This plate is the top of a welded floor frame that carries a robot arm on a bolted-on riser; 300 are needed a year. From the plate's centre, eight 50 mm square tubes are welded under it at x = ±85 and ±195, y = ±195. The riser's 10 mm sole plate, 460 mm square, lies on top and is held by four M12 screws at x, y = ±205. A 240 mm round cover must pass down through the middle for service. The plate carries about 145 kg and an overturning moment of 1200 Nm, indoors on a factory floor.

The moment pulls on two screws at a time: 1200 / 0.41 / 2 = 1.5 kN each, so thread depth matters more than bending strength. I use 15 mm S235, which gives an M12 thread 1.25 diameters deep and needs no nuts. Nuts couldn't be reached anyway, since the screws end over the hollow legs.

The outline is 460 mm square, like the sole plate, with 12 mm corners. A 330 mm square opening lets the cover through with room for hands and leaves a 65 mm rim, wider than the 50 mm legs, so there is a ledge for the weld all round. Its corners have a 25 mm radius. Laser cutting makes both outlines from flat plate without tooling. The four threaded holes are drilled and tapped after welding, because weld shrinkage would move them.

The part in CadQuery (millimetres):

```python
"""Frame plate."""

import cadquery as cq

FRAME_W = 460
FRAME_T = 15
FRAME_OPENING = 330
SOLE_SCREW, SOLE_SCREW_OUT = 12, 205
SOLE_SPOTS = [(x * SOLE_SCREW_OUT, y * SOLE_SCREW_OUT) for x in (-1, 1) for y in (-1, 1)]


def rounded_plate(length, width, corner, t):
    return cq.Workplane("XY").rect(length, width).extrude(t).edges("|Z").fillet(corner)


def open_plate(t, opening, hole):
    """A square plate round an opening, with a hole for a screw in each corner."""
    return (
        rounded_plate(FRAME_W, FRAME_W, 12, t)
        .cut(rounded_plate(*opening, 25, t))
        .faces(">Z")
        .workplane(origin=(0, 0, t))
        .pushPoints(SOLE_SPOTS)
        .hole(hole)
    )


def make_frame_plate():
    return open_plate(FRAME_T, (FRAME_OPENING, FRAME_OPENING), SOLE_SCREW)


result = make_frame_plate()
```
